- Black ornament on a robot's white chest; it joins a black band under the collar to the apron's top edge.
- Heights count from the stand's underside. The removable front shell ends at 562 mm. The band above starts at 562.6, stands 0.15 mm off the body's surface and is 3 mm thick.
- The apron's top edge is level at 452 mm.
- The shell's front face lies 141 mm ahead of the body's middle at height 450 and 118 mm at 562, gently curved both ways.
- It must come off with the shell, while the band stays.
- Carries nothing; wiped daily with a damp cloth.
- 60 a year.

With 60 a year of a small doubly curved piece, any tool costs more than the parts. It is printed in PA12 powder, standing on its side, and painted black.

The back follows the shell at a distance of 0.15 mm, which is the room for adhesive. The piece is 3 mm thick, so its face runs level into the band above.

Its outline is a stem 26 mm wide. At the top it widens with 22 mm curves to 70 mm, so that stem and band read as one shape. It ends at 562 mm with the shell, which leaves a 0.6 mm joint to the band; that joint lets the shell come away with the trim on it. The lower end is cut level at 453 mm, 1 mm above the apron. There are no screws or holes.

The model, in CadQuery:

```python
"""Chest trim. The stem from the band down to the apron; it comes off with the front shell."""

import math
import cadquery as cq

TORSO_ROWS = [(-20, 270, 247, 247, 2.7), (87, 263, 237, 237, 2.7), (260, 217, 214, 216, 2.85), (450, 156, 141, 160, 3.2), (562, 133, 118, 128, 3.1), (670, 115, 98, 98, 3.1)]
SHELL_DRAFT = 3
SHELL_TOP = 562
TRIM_THICK = 3
STEM = 26
STEM_FLARE = 22
APRON_EDGE = [(108, 452), (119, 398), (147, 318), (194, 228), (238, 166), (249, 110), (256, 6)]  # half its outline, seen from the front


def quarter(wide, front, n, z):
    """The four control points of a section's front quarter, of fullness n, where 2 is a circle and 6 nearly a square."""
    handle = (8 * 2 ** (-1 / n) - 4) / 3
    lean = front * handle * math.tan(math.radians(SHELL_DRAFT))
    return [cq.Vector(0, -front, z), cq.Vector(wide * handle, -front, z), cq.Vector(wide - lean, -front * handle, z), cq.Vector(wide, 0, z)]


def bezier(points, t):
    """The point at t on a cubic Bezier curve."""
    a, b, c, d = points
    s = 1 - t
    return a * s**3 + b * (3 * s * s * t) + c * (3 * s * t * t) + d * t**3


def smooth(rings, places):
    """The span between the middle two of four rings, on a smooth curve through them all."""
    before, a, b, after = rings
    third = (places[2] - places[1]) / 3
    leaving = [p + (q - o) * (third / (places[2] - places[0])) for o, p, q in zip(before, a, b)]
    arriving = [p - (q - o) * (third / (places[3] - places[1])) for o, p, q in zip(a, b, after)]
    return [a, leaving, arriving, b]


def torso(grow=0.0):
    """The torso behind the right half of the trim, moved outward by grow."""
    rings = []
    for k in range(2, 6):
        z, wide, front, _, n = TORSO_ROWS[k]
        below, above = TORSO_ROWS[k - 1], TORSO_ROWS[min(k + 1, len(TORSO_ROWS) - 1)]
        wide, front = (v + grow * math.hypot(1, (above[i] - below[i]) / (above[0] - below[0])) for i, v in ((1, wide), (2, front)))
        rings.append(quarter(wide, front, n, z))
    span = smooth(rings, [row[0] for row in TORSO_ROWS[2:6]])

    # the skin runs a little past the trim on every side
    points = []
    for i in range(21):
        t = -0.05 + 1.1 * i / 20
        section = [bezier(column, t) for column in zip(*span)]
        points.append([bezier(section, -0.02 + 0.17 * j / 20) for j in range(21)])
    skin = cq.Face.makeSplineApprox(points, tol=1e-3, minDeg=3, maxDeg=8)
    return cq.Workplane(obj=cq.Solid.extrudeLinear(skin, cq.Vector(0, 100, 0)))


def trim(zone):
    """A black overlay on the torso, as far as the zone reaches."""
    return zone.intersect(torso(0.15 + TRIM_THICK)).cut(torso(0.15))


low, top, reach = APRON_EDGE[0][1] + 1, SHELL_TOP - 1.5, STEM / 2 + STEM_FLARE
zone = (
    cq.Workplane("XZ", origin=(0, -60, 0))
    .moveTo(0, low)
    .lineTo(STEM / 2, low)
    .lineTo(STEM / 2, top - STEM_FLARE)
    .tangentArcPoint((reach, top), relative=False)
    .lineTo(reach, SHELL_TOP)
    .lineTo(0, SHELL_TOP)
    .close()
    .extrude(150)
)

result = trim(zone).mirror("YZ", union=True)
```
